- Hand grip for a push truck that weighs nearly 300 kg loaded; two per truck, 6,000 a year.
- It goes on the end of a 22 mm steel tube. The tube's last 145 mm are straight; then it bends.
- Hands push, pull and twist, often in wet work gloves. Allow for 150 N along the tube.
- The tube's end is open and sawn, and must be covered.
- Sun, rain, frost.
- It is fitted by hand at the end of the line.

The grip holds by stretch alone. Its bore is 20.5 mm on a 22 mm tube, 7 percent tight, so it needs no glue or screw. EPDM rubber suits that and stands sun, rain and frost; it swells in mineral oil, so oily hands should be wiped.

It is 105 mm long, just enough for a gloved hand, and stays on the tube's straight part. A 4 mm end wall covers the sawn edge. An 8 mm hole in that wall lets the air out as the grip is pushed on.

A 42 mm flange at the inner end stops the hand from sliding up the tube. Fourteen ribs run lengthwise against twisting, and staggered 2 mm breaks in them give hold against pulling.

It is moulded on a core pin and parted at the flange. The breaks are only 0.8 mm deep, so the soft rubber strips over them.

The part in CadQuery (millimetres):

```python
"""Grip."""

import cadquery as cq

GRIP_L, GRIP_D, GRIP_BORE, GRIP_END, GRIP_VENT = 105, 27.5, 20.5, 4, 8
GRIP_FLANGE_D, GRIP_FLANGE_T, GRIP_RIBS, GRIP_RIB_D, GRIP_RIB_PITCH, GRIP_RIB_GAP = 42, 4, 14, 2.4, 28, 2

ribs = (
    cq.Workplane("XY")
    .polarArray(GRIP_D / 2 - 0.4, 180 / GRIP_RIBS, 360, GRIP_RIBS)
    .circle(GRIP_RIB_D / 2)
    .extrude(GRIP_L - GRIP_END)
)
for row in range(1, (2 * GRIP_L) // GRIP_RIB_PITCH):  # the ribs are broken like brickwork
    gaps = (
        cq.Workplane("XY", origin=(0, 0, row * GRIP_RIB_PITCH / 2))
        .polarArray(GRIP_D / 2, (2 * row + 1) * 180 / GRIP_RIBS, 360, GRIP_RIBS // 2)
        .rect(2 * GRIP_RIB_D, 2 * GRIP_RIB_D)
        .extrude(GRIP_RIB_GAP)
    )
    ribs = ribs.cut(gaps)

flange = (
    cq.Workplane("XZ")
    .polyline([
        (0, 0),
        (GRIP_FLANGE_D / 2, 0),
        (GRIP_FLANGE_D / 2, GRIP_FLANGE_T / 2),
        (GRIP_D / 2 + 2, GRIP_FLANGE_T),
        (0, GRIP_FLANGE_T),
    ])
    .close()
    .revolve(360, (0, 0, 0), (0, 1, 0))
)

bore = cq.Workplane("XY").circle(GRIP_BORE / 2).extrude(GRIP_L - GRIP_END)

result = (
    cq.Workplane("XY")
    .circle(GRIP_D / 2)
    .extrude(GRIP_L)
    .faces(">Z")
    .edges()
    .fillet(2)
    .union(ribs)
    .union(flange)
    .cut(bore)
    .faces(">Z")
    .workplane(origin=(0, 0, 0))
    .hole(GRIP_VENT)
)
```
